300 a year: a carrier for the mist chamber and tank of a disinfection robot, in damp, mildly corrosive air. Sizes are from the robot's axis, x to the rear.

It rests on M6 uprights at (±135, ±104). Above it, M6 posts at (±154, ±118) bring 60 N each from the tank. The chamber hangs by a flange, 282 by 192 mm, centred at x = -21; its body below is 240 by 150 mm. It weighs 50 N full and has M4 screws at x = -101, -21 and 59 with y = ±87, and at x = -153 and 111 with y = ±35.

A blower crosses this level from x = -87 to -6, outward from y = -98. Two panel sockets with 16 mm threads sit at (153, -30) and (153, 4). A 12 mm pipe passes at (136, 59). Housing walls leave 334 by 262 mm.

All these fixings lie at one level, so a flat plate does the job: stainless 304, 4 mm, laser-cut and tapped. It needs no coating that damp air could creep under.

The 249 by 159 mm opening leaves about 4.5 mm round the chamber's body and still supports its flange on all sides. The M4 screws go straight into the plate, with nearly six turns of thread.

The tank's posts stand on or outside the edge of the main rectangle, so four corner lugs reach out to them. Each post is 24 mm from its upright. With about 27 mm of lug width left beside a hole, 60 × 24 / (27 × 4² / 6) = 20 MPa, which leaves plenty for jolts.

A notch, 90 mm long, clears the blower by 1 mm on its inner face. Between notch and opening 17.5 mm remains, with one screw in it. A rear tongue carries the sockets and passes the pipe, all in 16.2 mm holes.

CAD program (CadQuery, mm):

```python
"""Chamber frame. The chamber hangs in it by its flange; its lugs carry the tank's posts, its tongue the sockets."""

import cadquery as cq

OVERFLOW_AT = (136, 59)
UPRIGHT = (135, 104)
FRAME, FRAME_X, FRAME_OPENING, FRAME_T, FRAME_CORNER = (308, 236), -10, (249, 159, 32), 4, 6
CRADLE_POST, FRAME_LUG = (154, 118), (38, 34)  # the posts stand outside the tank's round corners, where a long key reaches them
BLOWER_NOTCH = (-45, 90)  # its middle and width
SOCKETS_AT, SOCKET_HOLE, SOCKET_TONGUE = [(153, -30), (153, 4)], 16.2, 13  # the leads of housing and tank are unplugged here, through a hatch in the housing's rear wall
TUB_X = -21
FLANGE_HOLES = [(x, y) for x in (-80, 0, 80) for y in (-87, 87)] + [(x, y) for x in (-132, 132) for y in (-35, 35)]
BLOWER_Y = -98
BLOWER_H = 33
CLEAR = {3: 3.4, 4: 4.5, 5: 5.5, 6: 6.6}  # clearance holes


def four(x, y, about=(0, 0)):
    return [(about[0] + i * x, about[1] + j * y) for i in (-1, 1) for j in (-1, 1)]


def rounded_plate(width, height, radius, points):
    return cq.Workplane("XY").pushPoints(points).rect(width, height).extrude(FRAME_T).edges("|Z").fillet(radius)


COVER_SCREWS = [(TUB_X + x, y) for x, y in FLANGE_HOLES]

(socket_x, left), right = SOCKETS_AT[0], OVERFLOW_AT[1]
rim = FRAME[0] / 2 - FRAME_X - CRADLE_POST[0]
lugs = four(*[post + rim - lug / 2 for post, lug in zip(CRADLE_POST, FRAME_LUG)])
tongue = (socket_x - SOCKET_TONGUE, (left + right) / 2)

frame = (
    cq.Workplane("XY")
    .center(FRAME_X, 0)
    .rect(*FRAME)
    .extrude(FRAME_T)
    .union(rounded_plate(*FRAME_LUG, FRAME_CORNER, lugs))
    .union(rounded_plate(4 * SOCKET_TONGUE, right - left + 2 * SOCKET_TONGUE, FRAME_CORNER, [tongue]))
    .cut(rounded_plate(*FRAME_OPENING, [(TUB_X, 0)]))
    .cut(rounded_plate(BLOWER_NOTCH[1], BLOWER_H + 2, 3, [(BLOWER_NOTCH[0], BLOWER_Y - BLOWER_H / 2)]))
)
for d, points in ((4, COVER_SCREWS), (CLEAR[6], four(*UPRIGHT) + four(*CRADLE_POST)), (SOCKET_HOLE, [*SOCKETS_AT, OVERFLOW_AT])):
    frame = frame.faces(">Z").workplane(origin=(0, 0, 0)).pushPoints(points).hole(d)

result = frame
```
